- Joins shaft, magnet ring and propeller in a small outrunner motor that turns at up to 34,000 rpm.
- Datum: motor axis; z = 0 is the face the motor stands on.
- Steel ring: 25.9 mm bore, 27.9 mm outside, top edge at z = 11.3. The cap must centre it and grip it down to -10 °C.
- Fourteen magnets line the ring, evenly spaced. Each spans 20° between radii 11.3 and 12.9 mm; their tops are at z = 9.8.
- Fixed coils reach up to z = 11.0.
- The shaft's 5.53 mm seat enters from below. Its 7 mm collar has its upper face at z = 12.2.
- The propeller, with a 13 mm hub, stands at z = 16.
- Torque 0.11 N m. The coils get hot and depend on air drawn through the bell.
- 4,000 a year.

At 34,000 rpm the cap must run true and light, so it is turned from 7075 bar, with bore and spigot on one axis.

The spigot is 25.97 mm, 0.07 mm over the ring's bore. Cooling by 30 K loses about 0.009 mm of that, because aluminium shrinks more than steel, so the grip stays. The spigot's lower end is milled into a comb of fourteen slots, 4.6 mm wide, which space the magnets during bonding. Above them 1.4 mm of full band remains.

The roof's underside is at z = 12.2, 1.2 mm clear of the coils. It is up to 3 mm thick near the hub and rises to an 11 mm seat for the propeller. The 5.5 mm bore is a press fit on the shaft.

Nine windows cut the shoulder outside a radius of 10.5 mm and let air through. The spokes between them are 2.2 mm wide. Torque puts about 1 N on each, since 0.11 N m at 11 mm is 10 N over nine.

The part in build123d (millimetres):

```python
"""Bell cap."""

import math
from build123d import *

BELL_D = 27.9
STATOR_H = 5
STATOR_Z = 4.8
RING_TOP = 11.3
RING_BORE = 25.9
POLES = 14
MAGNET_ARC = 20
MAGNET_TOP = STATOR_Z + STATOR_H
SPIGOT_Z, MAGNET_SLOT, RING_PRESS = 8.3, 4.6, 0.07  # the cap's spigot is pressed into the ring, and ends in a comb that spaces the magnets
CAP_ROOF, CAP_TOP, CAP_BORE, CAP_ROOM_D, SEAT_Z, SEAT_D = 12.2, 14.8, 5.5, 24.2, 16, 11
WINDOWS, WINDOW_R, WINDOW_Z, SPOKE_W, POCKET_R = 9, 10.5, 11.2, 2.2, 1.3


def turned(profile):
    """A section of (radius, height) points, to be revolved about z."""
    with BuildSketch(Plane.XZ, mode=Mode.PRIVATE) as section:
        with BuildLine():
            Polyline(profile, close=True)
        make_face()
    return section.sketch


def cap_window():
    """One cooling window of the bell cap, between two spokes; it runs out past the rim."""
    with BuildSketch(mode=Mode.PRIVATE) as window:
        reach = BELL_D / 2 + 3
        apex = SPOKE_W / 2 / math.sin(math.pi / WINDOWS)
        half = (reach - apex) * math.tan(math.pi / WINDOWS)
        Polygon((apex, 0), (reach, -half), (reach, half), align=None)
        Circle(WINDOW_R, mode=Mode.SUBTRACT)
        fillet(window.vertices().sort_by(Axis.X)[:2], POCKET_R)
    return window.sketch


def cap_section():
    """The bell cap's spigot, crown and inside."""
    rim, spigot, room, bore = BELL_D / 2, (RING_BORE + RING_PRESS) / 2, CAP_ROOM_D / 2, CAP_BORE / 2
    skirt = [(spigot - 0.2, SPIGOT_Z), (spigot, SPIGOT_Z + 0.5), (spigot, RING_TOP), (rim, RING_TOP)]
    crown = [(rim, 12.2), (11.2, CAP_TOP), (SEAT_D / 2 + 0.8, SEAT_Z - 0.8), (SEAT_D / 2, SEAT_Z)]
    inside = [(room, SPIGOT_Z), (room, CAP_ROOF - 0.5), (room - 0.5, CAP_ROOF), (bore + 0.3, CAP_ROOF), (bore, CAP_ROOF + 0.3), (bore, SEAT_Z)]
    return skirt, crown, inside


skirt, crown, inside = cap_section()
with BuildPart() as cap:
    revolve(turned(skirt + crown + inside[::-1]), Axis.Z)
    with BuildSketch(Plane.XY.offset(WINDOW_Z)):
        with PolarLocations(0, WINDOWS):
            add(cap_window())
    extrude(amount=SEAT_Z, mode=Mode.SUBTRACT)
    with BuildSketch(Plane.XY.offset(SPIGOT_Z)):
        with PolarLocations(CAP_ROOM_D / 2, POLES, MAGNET_ARC / 2):
            Rectangle(3, MAGNET_SLOT)
    extrude(amount=MAGNET_TOP - SPIGOT_Z, mode=Mode.SUBTRACT)

result = cap.part
```
